This is the innermost ram of a tipping cylinder, and it carries the bed's ball joint. Take its foot as datum.

It slides 275 mm in a 52 mm bore, through a 48.1 mm bush and a 48 mm rod seal. It is fitted from below, top end first, with those already in place. Two guide rings, 44 inside, 51.9 outside and 14.9 wide, ride near its foot. A lifting ring pushes up under the lower one from height 10.5; the upper meets a stop at 348.9.

The bed's socket has a 23.6 mm spherical radius, centred at 431. Its retaining lip, 22.5 in radius, lies 7 below the centre and must swing 38 degrees every way.

The push is 86 kN, 53 of it from the lifting ring. Oil at 180 bar arrives under the foot and must reach the gap round the ram. No air may stay trapped inside. Make 1,500 a year.

Ball and ram are one piece of 42CrMo4, turned from bar, so no joint carries the 86 kN. The ball is 47 mm: it fits the socket with 0.1 mm round it and still passes through the 48.1 mm bush. It is induction hardened for wear.

The 26 mm neck is about as thick as a 38 degree swing allows. It carries 86,000 / 531 = 162 MPa, and a 2 mm radius blends it into the ball.

The ram is solid above its oil way, so there is no cavity to hold air. A 16 mm hole runs 82 up from the foot and ends within the upper of two 8 mm cross holes, at 48 and 81.

Guide grooves 15 wide and 2 deep start at 11, just above the lifting ring, and at 59, which gives the 275 mm stroke. The running face is ground and hard chromed to 48.

The model, in CadQuery:

```python
"""Plunger. Solid above its oil holes, so that it holds no air, and in one piece with its ball."""

from math import radians, sqrt, tan
import cadquery as cq

EDGE = 0.5  # broken edges
BARREL_D = 100
ROD = 48  # over the chrome
PLATING = 0.03  # hard chrome, a side
GROUND = ROD - 2 * PLATING
TOP_Z = 441
LEAD_W, LEAD_H = 1, 2.5  # lead-in for the seals (ISO 5597), its edges polished round
BASE_T = 40
LENGTH = TOP_Z - BASE_T
TAIL_W, TAIL_H = 1.5, 4  # taper that leads the lifting ring on
GUIDE_LOW, GUIDE_HIGH = 11, 59  # two grooves; the lower starts just above the lifting ring
GUIDE_W = 15
GUIDE_SINK = 2
CROSS_D, CROSS_Z = 8, (48, 81)  # oil holes
FEED_D, FEED_L = 16, 82  # oil way in the plunger's foot; it ends within the upper cross hole
FEED_POINT = 140  # angle of the drill's point
BALL_D, BALL_Z, NECK_D, NECK_R, FLARE_D = 47, 471, 26, 2, 44

r, feed = GROUND / 2, FEED_D / 2
ball, neck, flare = BALL_D / 2, NECK_D / 2, FLARE_D / 2
centre = BALL_Z - BASE_T  # height of the ball's centre above the foot

# The neck's blend touches the ball on the line between their centres
drop = sqrt((ball + NECK_R) ** 2 - (neck + NECK_R) ** 2)
share = ball / (ball + NECK_R)

# Half section: oil way, wall with tapered tail and lead-in, then flare, neck and ball
plunger = (
    cq.Workplane("XZ")
    .moveTo(0, FEED_L + feed / tan(radians(FEED_POINT / 2)))
    .lineTo(feed, FEED_L)
    .lineTo(feed, EDGE)
    .lineTo(feed + EDGE, 0)
    .lineTo(r - TAIL_W, 0)
    .lineTo(r, TAIL_H)
    .lineTo(r, LENGTH - LEAD_H)
    .lineTo(r - LEAD_W, LENGTH)
    .lineTo(flare, LENGTH)
    .tangentArcPoint((neck, LENGTH + flare - neck), relative=False)
    .lineTo(neck, centre - drop)
    .tangentArcPoint((share * (neck + NECK_R), centre - share * drop), relative=False)
    .threePointArc((ball, centre), (0, centre + ball))
    .close()
    .revolve(360, (0, 0), (0, 1))
)

# Guide grooves
for z in (GUIDE_LOW, GUIDE_HIGH):
    groove = (
        cq.Workplane("XY", origin=(0, 0, z))
        .circle(ROD / 2)
        .circle(ROD / 2 - GUIDE_SINK)
        .extrude(GUIDE_W)
    )
    plunger = plunger.cut(groove)

# Cross holes
cross_holes = (
    cq.Workplane("XZ")
    .pushPoints([(0, z) for z in CROSS_Z])
    .circle(CROSS_D / 2)
    .extrude(BARREL_D / 2, both=True)
)

result = plunger.cut(cross_holes)
```
